At the rear of a motor's wound core, this ring keeps twelve coils of 0.6 mm wire off the iron and carries their terminals and a circuit board, at winding temperatures near 110 °C. From the core's end face, with a tooth at 0°, the teeth are 5.6 mm wide from 19.3 to 33 mm radius round a 36 mm bore that must stay clear, slot liners stand out 2 mm, and six 1.5 mm holes lie at 34.4 mm radius from 0°; coil ends rise 3.8 mm at the inside and 7.4 mm at the outside. Each tooth has two 1 × 6 mm terminal pins, 34 mm out and 3 mm to either side, reaching 10.1 mm high, and the 1.2 mm board lies at 8.3 mm with six 1.6 mm holes at 34.8 mm radius from 45°; 50,000 rings are needed a year.

One ring has to insulate, guide wire and hold 24 pins, which suits injection moulding. PBT-GF30 V0 is stiff at winding heat and flame-retardant.

- **Saddles:** each tooth gets a 2.8 mm high bridge with 0.8 mm rounded edges, so the wire does not bend over sharp iron.
- **Walls:** cheeks 4.5 mm high hold the inner turns out of the bore. The outer wall is 6.9 mm high, which leaves 1.4 mm under the board for two turns of wire round each pin. The wire is 0.6 mm in bare copper but up to about 0.67 mm over its enamel, so two turns take up to 1.34 mm; a gap of 1.2 mm, twice the bare wire, would leave the board as much as 0.14 mm off its posts.
- **Liners:** the slots continue 2.3 mm into the ring, so the liners overlap it and leave no bare edge.
- **Core:** six 1.58 mm pegs, 3 mm long, press into the 1.5 mm holes.
- **Pins:** 0.96 mm blind holes, 2.8 mm deep, grip them.
- **Board:** six posts carry it at 8.3 mm. Their 1.3 mm ends pass through and are heat-staked to 2.4 mm heads, so no screws stand among live pins.

The part in build123d (millimetres):

```python
"""Rear insulator."""

import math
from functools import cache
from build123d import *

DRAFT = 1
FINE_DRAFT = 0.6
TEETH, FIRST_TOOTH = 12, 15
LAMINATION_T, LAMINATIONS, STACK_Z = 0.35, 132, 23.5
STACK_L = LAMINATIONS * LAMINATION_T
STACK_END_Z = STACK_Z + STACK_L
BORE_D = 36
TOOTH_W, SHOE_R, YOKE_R, SLOT_MOUTH, SLOT_CORNER_R = 5.6, 19.3, 33, 2.5, 0.5
PEGS = 6
PEG_R = 34.4
PEG_D = 1.5
PEG_L = 3
PEG_GRIP = 0.08
HALF_PITCH = 180 / TEETH
TOOTH_ANGLES = [FIRST_TOOTH + 2 * HALF_PITCH * k for k in range(TEETH)]
LINER_T = 0.25
WIRE_D = 0.6
LINER_LAP, LINER_PLAY = 2, 0.3  # the liner runs on past each end of the core, into a rebate of the insulator
COIL_IN = SHOE_R + LINER_T
COIL_OUT = YOKE_R - LINER_T
SADDLE_R = 0.8
SADDLE_H = LINER_LAP + SADDLE_R
CHEEK_IN = 18.1
CHEEK_H = 4.5
INSULATOR_D = 70.8
RING_BOARD_Z = 78
RING_BOARD_T = 1.2
LEAD_Z = 79.8
TERMINAL_R = 34
TERMINAL_SPAN = 6
TERMINAL_D = 1
TERMINAL_L = 6
TERMINAL_GRIP = 0.04
TIE_OFF_H = 2 * WIRE_D + 0.2  # two turns round a pin, with room for their enamel
REAR_WALL_H = RING_BOARD_Z - TIE_OFF_H - STACK_END_Z
STAKE_R = 34.8
STAKE_POST_D = 2.6
STAKE_D = 1.3
STAKE_HEAD_D = 2.4
STAKE_HEAD_H = 0.6
ON_FLOOR = (Align.CENTER, Align.CENTER, Align.MIN)
HANGING = (Align.CENTER, Align.CENTER, Align.MAX)


def tan(degrees):
    return math.tan(math.radians(degrees))


def turned(point, degrees):
    """A point in the plane, turned about the motor axis."""
    c, s = math.cos(math.radians(degrees)), math.sin(math.radians(degrees))
    return point[0] * c - point[1] * s, point[0] * s + point[1] * c


TOOTH_TERMINALS = [(TERMINAL_R, s * TERMINAL_SPAN / 2) for s in (-1, 1)]
TERMINALS = [[turned(place, a) for place in TOOTH_TERMINALS] for a in TOOTH_ANGLES]
STAKES = [turned((STAKE_R, 0), a + HALF_PITCH) for a in TOOTH_ANGLES[1::2]]


def half_section(*points):
    """An outline of (radius, z) points, to revolve about Z."""
    with BuildSketch(Plane.XZ) as section:
        Polygon(*points, align=None)
    return section.sketch


def slot_corners(inset=0.0):
    """Corners of the slot that lies along X, from one shoe's lip round to the other's."""
    shoe, yoke, flank = SHOE_R + inset, YOKE_R - inset, TOOTH_W / 2 + inset
    lip = shoe * tan(HALF_PITCH) - SLOT_MOUTH / 2 / math.cos(math.radians(HALF_PITCH))
    side = [turned(p, -HALF_PITCH) for p in ((shoe, lip), (shoe, flank), (yoke, flank), (yoke, yoke * tan(HALF_PITCH)))]
    return side + [(x, -y) for x, y in side[-2::-1]]


def slot_outline():
    corners = slot_corners()
    with BuildSketch() as slot:
        Polygon((BORE_D / 2 - 1, -SLOT_MOUTH / 2), *corners, (BORE_D / 2 - 1, SLOT_MOUTH / 2), align=None)
        fillet([v for v in slot.vertices() if any(math.dist((v.X, v.Y), c) < 0.01 for c in corners[1:-1])], SLOT_CORNER_R)
    return slot.sketch


def coil_walls(diameter, height, outer_draft, draft):
    """What holds the end turns, with a tooth along X: a wall round them all, and a cheek on each shoe."""
    cheek = [(r, r * tan(HALF_PITCH) - SLOT_MOUTH / 2 / math.cos(math.radians(HALF_PITCH))) for r in (CHEEK_IN, COIL_IN)]
    with BuildSketch() as cheeks:
        with PolarLocations(0, TEETH):
            Polygon(*[(x, -y) for x, y in cheek], *cheek[::-1], align=None)
    with BuildPart() as walls:
        revolve(half_section((0, 0), (diameter / 2, 0), (diameter / 2 - height * tan(outer_draft), height), (0, height)), Axis.Z)
        with BuildSketch(Plane.XY.offset(height)):
            RegularPolygon(COIL_OUT + height * tan(draft), TEETH, major_radius=False, rotation=HALF_PITCH)
        extrude(amount=-height, taper=draft, mode=Mode.SUBTRACT)
        extrude(cheeks.sketch, amount=CHEEK_H, taper=draft)
    return walls.part


@cache
def liner_rebates():
    """The core's slots, carried on into an insulator."""
    with BuildPart() as rebates:
        with BuildSketch():
            with PolarLocations(0, TEETH, HALF_PITCH):
                add(slot_outline())
        extrude(amount=LINER_LAP + LINER_PLAY)
    return rebates.part


def insulator(height, outer_draft):
    """The ring on an end of the core: walls, a saddle for the wire on each tooth, and pegs that are pressed into the core."""
    with BuildPart() as saddle:
        with Locations((SHOE_R, 0)):
            Box(YOKE_R - SHOE_R, TOOTH_W, SADDLE_H, align=(Align.MIN, Align.CENTER, Align.MIN))
        fillet(saddle.edges().filter_by(Axis.X).group_by(Axis.Z)[-1], SADDLE_R)
    with BuildPart() as end_ring:
        add(coil_walls(INSULATOR_D, height, outer_draft, FINE_DRAFT))
        add(liner_rebates(), mode=Mode.SUBTRACT)
        with PolarLocations(0, TEETH):
            add(saddle.part)
        with PolarLocations(PEG_R, PEGS):
            Cylinder((PEG_D + PEG_GRIP) / 2, PEG_L, align=HANGING)
        chamfer(end_ring.edges().group_by(Axis.Z)[0], 0.3)
    return end_ring.part


def board_posts(stake_length):
    """The posts under the connection board, each with its stake."""
    height = RING_BOARD_Z - STACK_END_Z
    with BuildPart() as posts:
        with BuildSketch():
            with Locations([turned(place, -FIRST_TOOTH) for place in STAKES]):
                Circle(STAKE_POST_D / 2)
        extrude(amount=height, taper=FINE_DRAFT)
        with Locations([(*turned(place, -FIRST_TOOTH), height) for place in STAKES]):
            Cylinder(STAKE_D / 2, stake_length, align=ON_FLOOR)
    return posts.part


def rear_insulator(stake_length):
    """The rear ring without the stakes' heads, with the board's posts and the holes of the terminal pins.

    The mould makes each stake at least 2 mm longer than the board is thick, to be melted down into its head.
    """
    with BuildPart() as end_ring:
        add(board_posts(stake_length))
        add(liner_rebates(), mode=Mode.SUBTRACT)
        add(insulator(REAR_WALL_H, DRAFT))
        with Locations([(*turned(place, -FIRST_TOOTH), LEAD_Z - TERMINAL_L - STACK_END_Z) for pair in TERMINALS for place in pair]):
            Cylinder((TERMINAL_D - TERMINAL_GRIP) / 2, TERMINAL_L, align=ON_FLOOR, mode=Mode.SUBTRACT)
    return end_ring.part


@cache
def make_rear_insulator():
    with BuildPart() as end_ring:
        add(rear_insulator(RING_BOARD_T))
        with Locations([(*turned(place, -FIRST_TOOTH), RING_BOARD_Z + RING_BOARD_T - STACK_END_Z) for place in STAKES]):
            Cylinder(STAKE_HEAD_D / 2, STAKE_HEAD_H, align=ON_FLOOR)  # heads, as heat-staked
    return end_ring.part


result = make_rear_insulator()
```
